Close the open channels in the underside of a clear COC plate, 74 × 40 mm with R5.5 corners, and carry it 2.8 mm above a reader's floor. From the plate's middle and underside: pegs Ø1.6 × 0.8 mm at (17, -25) and (16, 32); Ø2.4 posts at (14.4, 24), (-12.5, 18.3), (11.3, -15.5) and (-10, -32.7), ending in Ø4.4 × 1 heads 0.8 mm down; and a soft plug at (14.4, -31.2), with Ø1.8 lands and a Ø2.8 head, which a Ø2.5 pin lifts 1 mm and fingers must not reach. A rod presses with 80 N above (0, 12.4), over a Ø10 well. A 1.8 mm square rail runs 58 mm along the lower left edge from the +y end, and a 2 mm radius ball stands in 0.6 mm at the right, y = 27. Channels up to 12 mm wide hold 0.5 bar; no adhesive may be wetted.

Adhesive is ruled out, so I weld by laser, and that calls for the plate's own material: COC, injection-moulded with a flat, polished top.

The floor is 0.8 mm thick. At 0.5 bar over a 12 mm channel it sees 0.05 × 12² / (2 × 0.8²) = 5.6 MPa, which COC bears. A 0.8 mm rim makes up the 2.8 mm height, so the part stays thin all over and the post heads lie clear of the floor below.

A ring round the Ø10 well takes the rod's push straight down: 80 N on 19 mm² is 4.2 MPa. A second ring, Ø3.2 inside, lets the pin in and keeps fingers off the plug. The plug's hole is Ø1.6, with a 30° lead-in from below.

One peg gets a round hole and the other a slot 0.6 mm longer, so small differences in length don't jam. The rim steps in 2 mm for the rail, and a 0.7 mm notch takes the ball.

The model, in build123d:

```python
"""Channel lid. A flat floor for the channels at z = 0, standing on a rim."""

from math import radians, tan
from build123d import *

LENGTH = 74
WIDTH = 40
CORNER = 5.5
LID_H = 2.8
DRAFT = 0.5
ROOT_R = 0.4
PORT = (14.4, -31.2)
BUFFER = (0, 12.4)
AIR_LEFT = -12.5
STAKES = [(PORT[0], 24), (AIR_LEFT, 18.3), (11.3, -15.5), (-10, -32.7)]
STAKE_HOLE_D = 2.8
INLET_D = 1.6
GUARD_D = 3.2
LEAD_IN, LEAD_IN_SLOPE = 0.3, tan(radians(30))  # a cone that widens the lower end of the plug's hole
LID_T, RIB = 0.8, 0.6
PEGS = [(17, -25), (16, 32)]
PEG_D = 1.6
PEG_PLAY = 0.1
PEG_SLOT = 0.6
KEY_W, KEY_L = 2, 60  # a groove from the back end, low in the left side: the reader's rail lets the cartridge in one way only
DETENT_Y, DETENT_R, DETENT_DEPTH = 27, 2, 0.7  # a notch in the right side for the reader's spring ball
WELL_D = 10
ON_BASE = (Align.CENTER, Align.CENTER, Align.MIN)


def outline(inset=0):
    return RectangleRounded(WIDTH - 2 * inset, LENGTH - 2 * inset, CORNER - inset)


def prism(sketch, low, high, lean):
    """The sketch at height high, carried down to low; its sides lean out by that many degrees on the way."""
    with BuildPart() as part:
        extrude(Plane.XY.offset(high) * sketch, high - low, dir=(0, 0, -1))
        draft(part.faces().filter_by(Plane.XY, reverse=True), Plane.XY.offset(high), lean)
    return part.part


def post(at, d, low, high, lean=-DRAFT):
    """A round prism, d across at its top."""
    with BuildSketch() as circle, Locations(at):
        Circle(d / 2)
    return prism(circle.sketch, low, high, lean)


def notched_outline(inset=0, keyed=False):
    """The outline of plate and lid, with the detent's notch and, at the lid's rim, the key's groove."""
    with BuildSketch() as plan:
        outline(inset)
        with Locations((WIDTH / 2 + DETENT_R - DETENT_DEPTH, DETENT_Y)):
            Circle(DETENT_R + inset, mode=Mode.SUBTRACT)
        if keyed:
            with Locations((-WIDTH / 2, LENGTH / 2)):
                RectangleRounded(2 * (KEY_W + inset), 2 * (KEY_L + inset), KEY_W / 2 + inset, mode=Mode.SUBTRACT)
    return plan.sketch


with BuildPart() as lid:
    add(prism(notched_outline(), -LID_T, 0, -DRAFT))
    add(prism(notched_outline(LID_T * tan(radians(DRAFT)), keyed=True), -LID_H, -LID_T, -DRAFT))
    add(prism(notched_outline(LID_T, keyed=True), -LID_H, -LID_T, DRAFT), mode=Mode.SUBTRACT)
    # One ring bears the rod's push, and one keeps fingers off the plug
    for at, d in (BUFFER, WELL_D), (PORT, GUARD_D):
        add(post(at, d + 2 * RIB, -LID_H, -LID_T))
        add(post(at, d, -LID_H, -LID_T, DRAFT), mode=Mode.SUBTRACT)
    floor = lid.faces().filter_by_position(Axis.Z, -LID_T - ROOT_R, -LID_T).sort_by(SortBy.AREA)[-1]
    fillet(floor.edges(), RIB / 3)
    # Holes for plug and stakes, and a round and an oblong one for the plate's pegs
    with BuildSketch():
        with Locations(PORT):
            Circle(INLET_D / 2)
        with Locations(STAKES):
            Circle(STAKE_HOLE_D / 2)
        with Locations(PEGS[0]):
            Circle((PEG_D + PEG_PLAY) / 2)
        with Locations(PEGS[1]):
            SlotCenterToCenter(PEG_SLOT, PEG_D + PEG_PLAY, rotation=90)
    extrude(amount=-LID_T, mode=Mode.SUBTRACT)
    with Locations((*PORT, -LID_T)):
        Cone(INLET_D / 2 + LEAD_IN * LEAD_IN_SLOPE, INLET_D / 2, LEAD_IN, align=ON_BASE, mode=Mode.SUBTRACT)

result = lid.part
```
